This upright shaft turns a glider's rudder. Its foot is in a dry housing and its head in the sea, at up to 12.1 MPa. Heights are from the motor's axis.

- Bearing 626 (bore 6), from −22 to −16; it also takes the thrust.
- Mitre gear: bore 6, from −16 to −6.8, held by a set screw at −13.
- The motor's shaft points at this one from forward, at height 0, and ends 5 mm from its axis.
- Gland: underside at 11.5, top at 28, bore 6.1, with two O-rings for a 6 mm shaft. They are pushed on over the shaft's head and must not be cut.
- Two fixed 3 mm stop pins, 7 mm from the axis and 70.4 degrees either side of straight aft, hang down to a height of 7. The shaft must meet them at 45 degrees each way through a 3 mm pin.
- Rudder: a 5.7 mm bore from 32 to 62.5, fixed by an M3 screw at 46, which enters from starboard when the rudder points straight aft. The shaft's stop pin then points aft too.
- Torque: 1 N m, with a peak of 1.5.
- 40 pieces a year.

Besides turning the rudder, the shaft is pushed inward by the sea: 12.1 MPa on 5.98 mm diameter is 340 N. A 7.8 mm collar between −6.8 and 11.3 passes this into the gear's face, and so to the bearing. The collar's top stays 0.2 mm below the gland. It also gives enough metal for the 3 mm cross hole of the stop pin at 8.5.

The foot is ground-fit size, 6.008 mm, for a press into the bearing, with a flat under the gear's set screw. The gear sits on the same size, so with its bore of 6 it is pressed on too, before the bearing, with its set screw in line with the flat. Through the gland the shaft is 5.98 mm. Above it a short taper leads down to a 5.5 mm head, so that the O-rings pass the M3 cross thread without being squeezed over its edges.

That thread is the weakest section. At the 1.5 N m peak it bears about 86 MPa, which 316 stands. I choose this steel because the head and the seals' running surface live in seawater. All of it is turned from bar.

The model, in OpenSCAD:

```openscad
// Stock. Its head is thinner than its seals' seat, so that they pass the cross hole unhurt.

$fn = 96;

JOURNAL_FIT = 0.008;
FLAT = 2.5;  // on 6 mm shafts, under their set screws
FLAT_L = 6;
SHAFT_D = 6;
MAST_AT = [0, 62];
BEVEL_BACK = 16;
BEVEL_FRONT = 6.8;
BEVEL_SCREW_AT = BEVEL_BACK - 3;
TILLER_Z = 70.5;
TILLER_PIN_D = 3;
SEAT_Z = [35, 80];
RUDDER_SCREW_Z = 108;
STOCK_TOP = 124;
STOCK_HEAD_D = 5.5;

// On the -Y side of a 6 mm shaft.
module screw_flat(z, length = FLAT_L) {
    translate([-4, -FLAT - 2, z - length / 2])
        cube([8, 2, length]);
}

STOCK_GLAND_Z = -6.5;
STOCK_GLAND_TOP = 10;

foot = -BEVEL_BACK - 6;
collar = SEAT_Z[1] + STOCK_GLAND_Z - 0.2 - MAST_AT[1];
r = SHAFT_D / 2;
neck = SEAT_Z[1] + STOCK_GLAND_TOP + 1 - MAST_AT[1];
top = STOCK_TOP - MAST_AT[1];
journal_r = r + JOURNAL_FIT / 2;
head_r = STOCK_HEAD_D / 2;
foot_chamfer = 0.4;
top_chamfer = 0.6;

module stock() {
    difference() {
        rotate_extrude()
            polygon([
                [0, foot],
                [journal_r - foot_chamfer, foot],
                [journal_r, foot + foot_chamfer],
                [journal_r, -BEVEL_FRONT],
                [3.9, -BEVEL_FRONT],
                [3.9, collar],
                [r - 0.01, collar],
                [r - 0.01, neck],
                [head_r, neck + 2],
                [head_r, top - top_chamfer],
                [head_r - top_chamfer, top],
                [0, top]
            ]);

        screw_flat(-BEVEL_SCREW_AT);

        // rudder screw
        translate([0, 0, RUDDER_SCREW_Z - MAST_AT[1]])
            rotate([90, 0, 0])
                cylinder(d = 3, h = SHAFT_D, center = true);

        // tiller pin
        translate([0, 0, TILLER_Z - MAST_AT[1]])
            rotate([0, 90, 0])
                cylinder(d = TILLER_PIN_D, h = 8, center = true);
    }
}

stock();
```
